- Joins the right end of a push handle to its pivot on a cleaning robot.
- Datum: the pivot's axis at the arm's inner face; distances go outboard, rearward and up.
- Pivot post: journal 20 mm across, 27.7 long. On its end sit a 26 mm thrust washer, a disc spring, a washer and an M8 button head, together 8.7 mm high, which must not stand proud.
- Stop pin: 5 mm, 14 below the axis, reaching 6 mm outboard. The handle swings 70 degrees upward from rest.
- Handle tube: 22 mm across, centre 19 outboard. It ends 30 rearward, level with the axis, and rises rearward at 42 degrees. A 40 mm sleeve around it lands on the arm and is welded to it.
- A flat cap covers the outer side, with an M6 screw 76 rearward.
- Load: 200 N on the grip, 115 from the axis.
- 1,000 a year.

Bore, slot and slanted socket all have to agree, so I mill the arm from one block of 6061-T6, 37 mm thick and 38 high with round ends.

The post runs in a 20 mm bore. A pocket 27 mm across and 9 deep hides washers, spring and screw head. In the inner face a curved slot, 5.1 wide and 6.4 deep, takes the stop pin through 70 degrees. If this arm carries the full 23 N m, the pin presses the slot's end with 1.65 kN, or 55 MPa over 5 × 6 mm, which the alloy bears even where the sleeve's weld has softened it to a yield of about 115 MPa.

The tube's socket is 22.1 mm across and 28 deep along its axis, cut with the arm tilted in soft jaws. An M5 set screw from the outer side holds the tube, and the cap hides it.

The arm runs 100 mm rearward of the pivot. Its flat top then reaches to 81 mm, just where the slanted foot of the sleeve ends.

CAD program (OpenSCAD, mm):

```openscad
// Handle arm right.

$fn = 96;
eps = 0.01;

handle_pivot = [74, 826];
handle_bar = [172, 887];
handle_angle = 42;
handle_x = 207;
core_d = 22;
arm_x0 = 188;
arm_x1 = 225;
arm_h = 38;
arm_screw_y = 150;
journal_d = 20;
handle_swing = 70;
arm_thread = 16;

leg_way = [0, cos(handle_angle), sin(handle_angle)];
leg_l = round((handle_bar[1] - handle_pivot[1]) / leg_way[2]);
arm_l = arm_screw_y + 24 - handle_pivot[0];
stop_r = 14;
stop_pin_d = 5;
stop_depth = 6.4;
washer_pocket = [27, 9];  // diameter, depth

// Floor of the hole for the handle's core, about the pivot.
leg_hole = [handle_x - arm_x0, handle_bar[0] - handle_pivot[0], handle_bar[1] - handle_pivot[1]]
    - leg_way * leg_l;

// a set screw under the arm's cap holds the core
core_screw = leg_hole + leg_way * 11;
core_screw_l = 9;

// Points of an arc, without its last one.
function arc(at, r, from, to, n = 48) =
    [for (i = [0 : n - 1]) let (a = from + (to - from) * i / n) at + r * [cos(a), sin(a)]];

// Puts an XY profile on the plane at x, with coordinates (y, z); it faces +x.
module side(x) {
    translate([x, 0, 0]) rotate([90, 0, 90]) children();
}

// About the pivot: u points to the rear.
module arm_outline() {
    hull() {
        circle(d = arm_h);
        translate([arm_l - arm_h / 2, 0]) circle(d = arm_h);
    }
}

module slot_arc(r, from, to, width) {
    polygon(concat(
        arc([0, 0], r + width / 2, from, to),
        arc(r * [cos(to), sin(to)], width / 2, to, to + 180),
        arc([0, 0], r - width / 2, to, from),
        arc(r * [cos(from), sin(from)], width / 2, from + 180, from + 360)
    ));
}

module handle_arm_left() {
    w = arm_x1 - arm_x0;
    difference() {
        side(0) linear_extrude(w) arm_outline();

        side(-eps) cylinder(d = journal_d, h = w + 2 * eps);
        side(w - washer_pocket[1]) cylinder(d = washer_pocket[0], h = washer_pocket[1] + eps);
        side(w - arm_thread)
            translate([arm_screw_y - handle_pivot[0], 0, 0])
                cylinder(d = 6, h = arm_thread + eps);
        side(w - core_screw_l)
            translate([core_screw[1], core_screw[2], 0])
                cylinder(d = 5, h = core_screw_l + eps);

        // the stop pin runs in this slot
        side(-eps)
            linear_extrude(stop_depth + eps)
                slot_arc(stop_r, 270 - handle_swing, 270, stop_pin_d + 0.1);

        translate(leg_hole)
            rotate([handle_angle - 90, 0, 0])
                cylinder(r = core_d / 2 + 0.05, h = 60);
    }
}

mirror([1, 0, 0]) handle_arm_left();
```
